The bumper of a round floor robot has an opening in each side, and this window fills it. On one side an infrared wall sensor looks out through it. The opening is a slot 46 mm long and 20 mm high with round ends. Measured from the robot's centre and floor, it runs from 4.5 to 50.5 mm ahead of the centre, with its middle at a height of 51 mm. There the bumper's wall lies between radii of about 157.2 and 159.7 mm. The sensor's lenses end 151.5 mm to the side of the centre and lie up to 24.5 mm ahead of it; the bumper slides 3 mm rearward past them in a collision. Furniture may knock on the window with 30 N. It is wiped with damp cloths. At two in each robot, 120,000 a year are needed.

Polycarbonate can be tinted dark and still pass infrared, and it takes knocks. I mould the window with curved faces, so it follows the bumper and lies flush within 0.2 mm.

The plug that fills the slot has 0.15 mm of play all round. Behind it a flange 2 mm wider on every side lies against the inside of the bumper's wall, with about 0.2 mm left for adhesive. A knock pushes the window inward, away from that wall, so the bond has to hold it. Its area is about 240 mm², so 30 N makes only 0.13 MPa.

The back is hollowed to a radius of 155.7 mm, which leaves 1.7 mm to the sensor's lenses at the end of the bumper's travel. The shape is the same above and below its middle, so turning it over fits it to the other side.

The part in FreeCAD (millimetres):

```python
"""Side window."""

import FreeCAD as App
import Part
from FreeCAD import Vector

RADIUS = 160
RIM = 77
BUMPER_IN = 157.5
SIDE_WINDOW = (20, (-40.5, 51), (-14.5, 51))


def ring(outer, inner):
    """A ring round the z axis, from its two diameters, as high as the rim."""
    return Part.makeCylinder(outer / 2, RIM).cut(Part.makeCylinder(inner / 2, RIM))


def slot(d, start, end, level):
    """A slot along y, drawn in (y, z) at a level in x."""
    r = d / 2
    (y1, z), (y2, _) = start, end
    a, b = Vector(level, y1, z - r), Vector(level, y2, z - r)
    c, e = Vector(level, y2, z + r), Vector(level, y1, z + r)
    edges = [
        Part.LineSegment(a, b).toShape(),
        Part.Arc(b, Vector(level, y2 + r, z), c).toShape(),
        Part.LineSegment(c, e).toShape(),
        Part.Arc(e, Vector(level, y1 - r, z), a).toShape(),
    ]
    return Part.Face(Part.Wire(edges))


def side_window_prism(grow, start, end):
    plan = slot(SIDE_WINDOW[0] + 2 * grow, *SIDE_WINDOW[1:], start)
    return plan.extrude(Vector(end - start, 0, 0))


SIDE_WINDOW_BACK = 155.7

pane = side_window_prism(-0.15, 140, 165).common(ring(2 * RADIUS - 0.8, 313))
flange = side_window_prism(2, 140, 165).common(ring(2 * BUMPER_IN - 1.1, 2 * SIDE_WINDOW_BACK))
window = pane.fuse(flange).removeSplitter()

result = window
Part.show(result)
```
